- Drives the turning axis of a welding robot: sits on the servo motor's shaft and meshes with a large gear.
- Datum: the motor's flange face, distances along the shaft.
- Shaft: 19 mm, from a 21 mm shoulder at 3 to its end at 26. Key 6 mm wide, standing 2.5 mm out, from 4 to 24. M8 thread in the end.
- Motor's pilot: 95 mm, stands still round the shoulder. Its face is also at 3, with a 21.1 mm hole for the shaft.
- Large gear: module 2, 77 teeth, 20° pressure angle, from 16 to 32; centre distance 100 mm.
- It must go in with the motor through a 56 mm hole, in a room that ends at 38.
- Up to 4,000 rpm and 15 N m, reversing all day, in grease.
- 600 needed a year.

Centre distance and module give 2 × 100 / 2 − 77 = 23 teeth. The tip circle is then 50 mm and passes the 56 mm hole.

At 15 N m the teeth carry 650 N. Bending is only about 60 MPa, but the flanks roll under load all day, so I use 16MnCr5 with case-hardened teeth. The blank is turned, hobbed and broached while soft; the bore is ground after hardening. The teeth are 18 mm wide and overlap the gear by 1 mm on each side.

The gear reaches 6 mm beyond the shaft's end. The pinion therefore has a 26 mm recess, 6.5 mm deep, in its face. A washer and M8 bolt in it draw the pinion against the shaft's shoulder. The shaft ends 0.5 mm short of the recess floor, so the washer clamps the pinion and not the shaft.

A plain 34 mm hub would lie not only on the shoulder but also on the motor's pilot, which stands still: there would be no gap, and it would rub at up to 4,000 rpm. The hub's end is therefore turned back by 1 mm outside a diameter of 20.8 mm, so that only the rim left there meets the shoulder.

The model, in build123d:

```python
"""Pinion. z = 0 is its recessed face, 33 mm from the motor's flange face, and z runs toward the motor."""

import math
from collections import namedtuple
from build123d import *

UP = Vector(0, 0, 1)


def cos(degrees):
    return math.cos(math.radians(degrees))


def plane(at, way):
    """The plane through a point that looks along way."""
    return Plane(origin=at, x_dir=(0, 1, 0) if abs(way.X) > 1e-6 else (1, 0, 0), z_dir=way)


def rod(d, at, way, length):
    return Solid.make_cylinder(d / 2, length, plane(at, way))


def block(x0, x1, y0, y1, z0, z1):
    return Solid.make_box(x1 - x0, y1 - y0, z1 - z0, Plane((x0, y0, z0)))


Washer = namedtuple("Washer", "bore outside thick")
PINION_WASHER = Washer(8.4, 24, 2)
Gear = namedtuple("Gear", "module teeth")
BACKLASH = 0.06  # of a module, on each wheel


def tooth_flank(gear, backlash=BACKLASH):
    """Radius and half angle of a 20 degree involute tooth, from root to tip."""
    m, z = gear
    involute = lambda a: math.tan(a) - a
    r, base = m * z / 2, m * z / 2 * cos(20)
    return [(at, (math.pi / 2 - backlash) / z + involute(math.radians(20)) - involute(math.acos(min(base / at, 1)))) for at in (r - 1.25 * m, max(base, r - m), r, r + m)]


def toothed(gear):
    """A spur wheel's outline, with a tooth on +x."""
    def flank(k, side):
        turns = [(at, 2 * math.pi * k / gear.teeth + side * half) for at, half in tooth_flank(gear)]
        return [Vector(at * math.cos(turn), at * math.sin(turn)) for at, turn in turns]

    edges = []
    for k in range(gear.teeth):
        up, down = flank(k, -1), flank(k, 1)[::-1]
        edges += [Edge.make_line(*up[:2]), Edge.make_three_point_arc(*up[1:]), Edge.make_line(up[3], down[0]),
                  Edge.make_three_point_arc(*down[:3]), Edge.make_line(*down[2:]), Edge.make_line(down[3], flank(k + 1, -1)[0])]
    return Face(Wire(edges))


Servo = namedtuple("Servo", "name frame pilot pilot_high shaft shaft_long stator brake encoder kg socket")  # sizes
TURRET_MOTOR = Servo("AC servo motor 1600 W 200 V, 5.1 N m, 4000 rpm, with 24 V spring brake 8 N m and 17-bit absolute encoder", 100, 95, 3, 19, 26, 120, 35, 28, 6.4, 100)
MOTOR_KEY = 6
TABLE_HIGH = 160
PINION = Gear(2, 23)
GEAR_LOW = 128
PINION_WIDE, PINION_HUB, PINION_LOW = 18, 34, GEAR_LOW - 1
PINION_LONG, PINION_SUNK = TABLE_HIGH - TURRET_MOTOR.pilot_high - PINION_LOW, TABLE_HIGH - TURRET_MOTOR.shaft_long - 0.5 - PINION_LOW
KEYWAY_TO = TURRET_MOTOR.shaft / 2 + 2.8
PINION_RIM, PILOT_GAP = 20.8, 1  # only the rim meets the shaft's shoulder; the hub stays clear of the motor's pilot

with BuildPart() as pinion:
    extrude(toothed(PINION), amount=PINION_WIDE)
    add([rod(PINION_HUB, (0, 0, 0), UP, PINION_LONG - PILOT_GAP), rod(PINION_RIM, (0, 0, 0), UP, PINION_LONG)])
    Hole(TURRET_MOTOR.shaft / 2 + 0.01)
    add([rod(PINION_WASHER.outside + 2, (0, 0, 0), UP, PINION_SUNK), block(0, KEYWAY_TO, -MOTOR_KEY / 2 - 0.01, MOTOR_KEY / 2 + 0.01, 0, PINION_LONG)], mode=Mode.SUBTRACT)

result = pinion.part
```
